Part of a bulkhead belongs to the boat's removable deck: it hangs from the deck, closes the space above the fixed bulkhead, and stiffens the deck as well.

Datum: the fixed bulkhead's mid-plane and the top of its flat cap.
- Underside of the deck: 122 mm up.
- Deck rails stand at both sides up to 40 mm, with inner faces 2,120 mm apart.
- Above them the deck's sides lean in, from 2,134 mm apart at 40 mm to 2,085 mm at 122 mm.
- A sponge strip, 30 mm wide and 40 mm high when free, lies between this part and the cap, centred on the mid-plane. It seals at 25 to 40% squeeze, and heights may be 3 mm out either way.
- Deck load: 5 kPa on a strip 600 mm wide.
- Yearly need: 40.

The same piece must seal and carry, so it is a flanged beam: 3 mm 5052-H32, laser-cut to the deck's section, with its foot folded aft.

The foot's underside stands 27 mm above the cap. That squeezes the 40 mm sponge by 32%, and by 25 to 40% when heights are 3 mm out. The flange is 40 mm wide over the bend. Its flat part, 34 mm, is centred over the bulkhead, so the 30 mm sponge bears on it fully. The web therefore stands a little ahead of the bulkhead.

This leaves a beam 95 mm deep. With free ends the moment is 3 N/mm x 2,085²/8 = 1.63 kN m. Counting 180 mm of deck plate as its upper flange, the foot sees about 95 MPa, against a yield of 193. The web's ends follow rails and deck sides, so it can be welded all round and is watertight.

The part in CadQuery (millimetres):

```python
"""Cargo head, drawn where it stands in the boat: x to port, y aft from the stem head, z up from the keel. The fixed bulkhead's mid-plane is at y = 3102, the top of its cap at z = 1031."""

import cadquery as cq

HALF_BEAM = 1100
SHEER = 1025
DECK_T = 3
FRAME_T = 4
FLANGE_T = 6
CARGO_END = 3100
EDGE_GAP = 27
RAIL = 40
RAIL_FOOT = SHEER + FLANGE_T
RAIL_TOP = RAIL_FOOT + RAIL
DECK_INSET, DECK_LEAN = 33, 0.3
FOREDECK = 1153
FORE_SECTION = (100, 40)

y = CARGO_END
top = FOREDECK

flange = FORE_SECTION[1]
front = y + FRAME_T / 2 - flange / 2 - DECK_T

low = RAIL_FOOT + EDGE_GAP
foot = low + 2 * DECK_T
half = HALF_BEAM - RAIL

# the web between the rails, with its foot folded aft
beam = (
    cq.Workplane("YZ")
    .moveTo(front, RAIL_TOP)
    .lineTo(front, foot)
    .tangentArcPoint((front + 2 * DECK_T, low), relative=False)
    .lineTo(front + flange, low)
    .lineTo(front + flange, low + DECK_T)
    .lineTo(front + 2 * DECK_T, low + DECK_T)
    .tangentArcPoint((front + DECK_T, foot), relative=False)
    .lineTo(front + DECK_T, RAIL_TOP)
    .close()
    .extrude(half, both=True)
)

# the web above the rails, out to the leaning sides of the deck
wide = HALF_BEAM - DECK_INSET
narrow = wide - DECK_LEAN * (top - RAIL_TOP)
web = (
    cq.Workplane("XZ", origin=(0, front, 0))
    .polyline([(-wide, RAIL_TOP), (wide, RAIL_TOP), (narrow, top), (-narrow, top)])
    .close()
    .extrude(-DECK_T)
)

result = beam.union(web)
```
